At the end of each hexacopter arm a housing must hold the motor level on a 35 mm tube and keep its controller dry, against 110 N of lift and 3.9 N m of torque. From the rotor's axis and the tube's, x outboard, the tube ends at x = −56.3; the motor stands at z = 20.5 on a 32 x 1.5 mm pilot and four M4 screws on a 40 mm circle at 45°, with its 85 mm bell running 1 mm above that face and an 18 mm rotating end reaching 8.9 mm below it; and a keyed phase socket with a 6.4 x 18.8 mm nose passes through at x = 24.5, with M2.5 screws at y = ±14.5. Below, an 85 mm cover seals at z = −4 with four M3 screws on a 74 mm circle at 45° and brings a notched 77 mm board, the cable seal needs a 15 mm hole, and a lamp with a 6 mm stem hangs at x = −50; 720 are needed a year.

Rain and a spinning shaft end meet at the motor face, so I close that face under the rotor, and the motor's screws and the phase socket fill its other openings. The shaft end turns in a blind well, 22 mm across and 10 mm deep with 1.5 mm walls, and never enters the controller's room.

The body is milled from 6061, because motor pilot, tube socket and sealing rim must stay true to each other. It is 85 mm across, to match bell and cover. The wall is 2 mm and the deck 2.5 mm, to save mass at the arm's tip. Four bosses take the cover's screws and end below the deck, which leaves more room above them.

The tube enters a socket 41 mm long and 41 mm outside. At its mouth the moment is 110 N × 97 mm = 10.7 N m. A 2 mm slit, 38 mm long, runs nearly the whole socket, so that two M3 screws in a top rib can close it evenly. The pod is levelled before they are tightened; four more M3 screws from the sides enter the tube.

CAD program (CadQuery, mm):

```python
"""Pod base. The deck is closed under the motor: the rotor's end turns in a well, outside the controller's room."""

import cadquery as cq
from math import acos, cos, degrees, radians, sin, sqrt, tan

LEAD = 0.5  # lead-in chamfers
CLEAR = {2.5: 2.9, 3: 3.4, 4: 4.5, 5: 5.5}
PITCH = {2.5: 0.45, 3: 0.5, 4: 0.7, 5: 0.8, 6: 1.0}
PILOT_PLAY = 0.05
CLAMP_PLAY = 0.15  # drawn tube is up to 0.13 over its size, and has no paint where it is held
TAP_DEPTH = 8
DRILL_DEPTH = 10
TUBE_D = 35
POD_D, POD_RIM_Z, POD_DECK_Z, POD_DECK_T, POD_WALL = 85, -4, 20.5, 2.5, 2
POD_MOUTH_X, POD_NECK_X, POD_CHIN_X, POD_SOCKET_D, POD_CHIN = -97, -56, -43.5, 41, 9
RIB_W, RIB_Z, RIB_FOOT_Z, POD_SLIT = 14, 26, 18, (2, 38)
POD_PINCH_X, POD_PINCH_Z, POD_PIN_X, POD_PIN_RISE = (-90, -74), 22, (-89, -81), 20
POD_THROAT, POD_WIRE_HOLE, LAMP_X = (32, -45), (15, 6), -50
NECK_ROOM, NECK_ROOM_Z, NECK_ROOM_L, UNDERCUT_R, BOSS_TOP_Z = (37, 34), 1, 9, 12.5, 8  # the neck is hollow behind the tube's stop, and the screw bosses end under the deck
WELL_D, WELL_DEPTH, WELL_WALL = 22, 10, 1.5  # the closed well in which the rotor's end turns
COVER_PCD = 74
COVER_BOSS_D = 9
PHASE_X = 24.5
PHASE_NOSE = (6.4, 18.8)
PHASE_KEY = (1.6, 3)
PHASE_PLAY = 0.4
PHASE_SCREWS = [(PHASE_X, side * 14.5) for side in (1, -1)]
MOTOR_PCD = 40
PILOT_D = 32
PILOT_H = 1.5
POD_PILOT_D = PILOT_D + PILOT_PLAY
POD_PILOT_H = PILOT_H + 0.1
NECK_FILLET = 6.5
ROOM_FILLET = 4.5


def polar(r, angle):
    return (r * cos(radians(angle)), r * sin(radians(angle)))


def spun(points):
    """A round piece about z, from the (radius, z) points of its half section."""
    return cq.Workplane("XZ").polyline(points).close().revolve(360, (0, 0), (0, 1))


def tapped(d, depth=TAP_DEPTH, drill_depth=DRILL_DEPTH, angle=118):
    """A blind thread at its major diameter, over its tapping hole, from z = 0 up."""
    drill_r = (d - PITCH[d]) / 2
    tip = drill_depth + drill_r / tan(radians(angle / 2))
    return spun([(0, 0), (d / 2, 0), (d / 2, depth), (drill_r, depth), (drill_r, drill_depth), (0, tip)])


def socket_bore(d, depth):
    """A flat-bottomed bore from z = 0 down, with its lead-in."""
    return spun([(0, 0), (d / 2 + LEAD, 0), (d / 2, -LEAD), (d / 2, -depth), (0, -depth)])


COVER_SCREWS = [polar(COVER_PCD / 2, a) for a in (45, 135, 225, 315)]
MOTOR_SCREWS = [polar(MOTOR_PCD / 2, a) for a in (45, 135, 225, 315)]
PHASE_SLOT = [size + PHASE_PLAY for size in PHASE_NOSE]


def cavity(height):
    """The controller's room, between four screw bosses."""
    r, boss_r, pitch_r = POD_D / 2 - POD_WALL, COVER_BOSS_D / 2, COVER_PCD / 2
    centre_r, reach = r - ROOM_FILLET, boss_r + ROOM_FILLET
    # angle between a boss and the centres of its corner fillets
    swing = degrees(acos((centre_r**2 + pitch_r**2 - reach**2) / (2 * centre_r * pitch_r)))

    def boss_end(a, side):
        bx, by = polar(pitch_r, a)
        cx, cy = polar(centre_r, a + side * swing)
        return (bx + (cx - bx) * boss_r / reach, by + (cy - by) * boss_r / reach)

    room = cq.Workplane("XY").moveTo(*polar(r, -45 + swing))
    for a in (45, 135, 225, 315):
        room = (
            room.threePointArc(polar(r, a - 45), polar(r, a - swing))
            .tangentArcPoint(boss_end(a, -1), relative=False)
            .threePointArc(polar(pitch_r - boss_r, a), boss_end(a, 1))
            .tangentArcPoint(polar(r, a + swing), relative=False)
        )
    return room.close().extrude(height)


half = POD_SOCKET_D / 2
fillet_y = half + NECK_FILLET
fillet_x = -sqrt((POD_D / 2 + NECK_FILLET) ** 2 - fillet_y**2)
share = POD_D / 2 / (POD_D / 2 + NECK_FILLET)
pod = (
    cq.Workplane("XY", origin=(0, 0, POD_RIM_Z))
    .moveTo(POD_NECK_X, -half)
    .lineTo(fillet_x, -half)
    .tangentArcPoint((fillet_x * share, -fillet_y * share), relative=False)
    .threePointArc((POD_D / 2, 0), (fillet_x * share, fillet_y * share))
    .tangentArcPoint((fillet_x, half), relative=False)
    .lineTo(POD_NECK_X, half)
    .close()
    .extrude(POD_DECK_Z - POD_RIM_Z)
    .edges(">Z")
    .edges("not <X")
    .chamfer(1)
)
chin = [(half, POD_RIM_Z), (half, POD_CHIN - half), (half - POD_CHIN, -half)]
pod = pod.union(
    cq.Workplane("YZ", origin=(POD_NECK_X, 0, 0))
    .polyline(chin + [(-y, z) for y, z in reversed(chin)])
    .close()
    .extrude(POD_CHIN_X - POD_NECK_X)
)

# tube socket with its pinch rib
socket_l = POD_NECK_X - POD_MOUTH_X
mouth = cq.Workplane("YZ", origin=(POD_MOUTH_X, 0, 0))
socket = (
    mouth.circle(half)
    .extrude(socket_l)
    .cut(mouth.center(0, RIB_FOOT_Z + 5).rect(POD_SOCKET_D, 10).extrude(socket_l))
    .union(mouth.center(0, RIB_Z / 2).rect(RIB_W, RIB_Z).extrude(socket_l))
)
pod = (
    pod.union(socket)
    .cut(
        socket_bore(TUBE_D + CLAMP_PLAY, socket_l)
        .rotate((0, 0, 0), (0, 1, 0), -90)
        .translate((POD_MOUTH_X, 0, 0))
    )
    .cut(mouth.circle(POD_THROAT[0] / 2).extrude(POD_THROAT[1] - POD_MOUTH_X))
    .cut(cq.Workplane("XY").center(POD_MOUTH_X, 0).slot2D(2 * POD_SLIT[1], POD_SLIT[0]).extrude(RIB_Z))
)
pinch = cq.Workplane("XZ").pushPoints([(x, POD_PINCH_Z) for x in POD_PINCH_X])
pod = pod.cut(pinch.circle(1.5).extrude(RIB_W / 2, both=True)).cut(pinch.circle(CLEAR[3] / 2).extrude(RIB_W))
for side in (1, -1):
    angle = radians(side * (90 - POD_PIN_RISE))
    pod = pod.cut(
        cq.Workplane(cq.Plane(origin=(0, 0, 0), xDir=(1, 0, 0), normal=(0, sin(angle), cos(angle))))
        .pushPoints([(x, 0) for x in POD_PIN_X])
        .circle(1.5)
        .extrude(POD_SOCKET_D)
    )
pod = pod.cut(cq.Workplane("XY").center(LAMP_X, 0).circle(3).extrude(-POD_SOCKET_D))

# controller's room and motor face
deck_under_z = POD_DECK_Z - POD_DECK_T
pod = (
    pod.cut(cavity(deck_under_z - POD_RIM_Z).translate((0, 0, POD_RIM_Z)))
    .cut(
        cq.Workplane("XY", origin=(0, 0, BOSS_TOP_Z))
        .circle(POD_D / 2 - POD_WALL)
        .extrude(deck_under_z - BOSS_TOP_Z)
    )
    .cut(
        cq.Workplane("YZ", origin=(POD_THROAT[1], 0, NECK_ROOM_Z))
        .placeSketch(cq.Sketch().rect(*NECK_ROOM).vertices().fillet(UNDERCUT_R))
        .extrude(-NECK_ROOM_L)
    )
    .cut(
        cq.Workplane("YZ", origin=(POD_NECK_X, 0, POD_WIRE_HOLE[1]))
        .circle(POD_WIRE_HOLE[0] / 2)
        .extrude(25)
    )
)
for x, y in COVER_SCREWS:
    pod = pod.cut(tapped(3).translate((x, y, POD_RIM_Z)))

deck = cq.Workplane("XY", origin=(0, 0, POD_DECK_Z))
pod = (
    pod.union(deck.circle(WELL_D / 2 + WELL_WALL).extrude(-(WELL_DEPTH + WELL_WALL)))
    .cut(deck.circle(WELL_D / 2).extrude(-WELL_DEPTH))
    .cut(socket_bore(POD_PILOT_D, POD_PILOT_H).translate((0, 0, POD_DECK_Z)))
    .cut(deck.pushPoints(MOTOR_SCREWS).circle(CLEAR[4] / 2).extrude(-POD_DECK_T))
    .cut(deck.pushPoints(PHASE_SCREWS).circle(CLEAR[2.5] / 2).extrude(-POD_DECK_T))
    .cut(
        cq.Workplane("XY", origin=(PHASE_X, 0, POD_DECK_Z))
        .placeSketch(cq.Sketch().rect(*PHASE_SLOT).vertices().fillet(PHASE_KEY[0] + PHASE_PLAY / 2))
        .extrude(-POD_DECK_T)
    )
)

result = pod
```
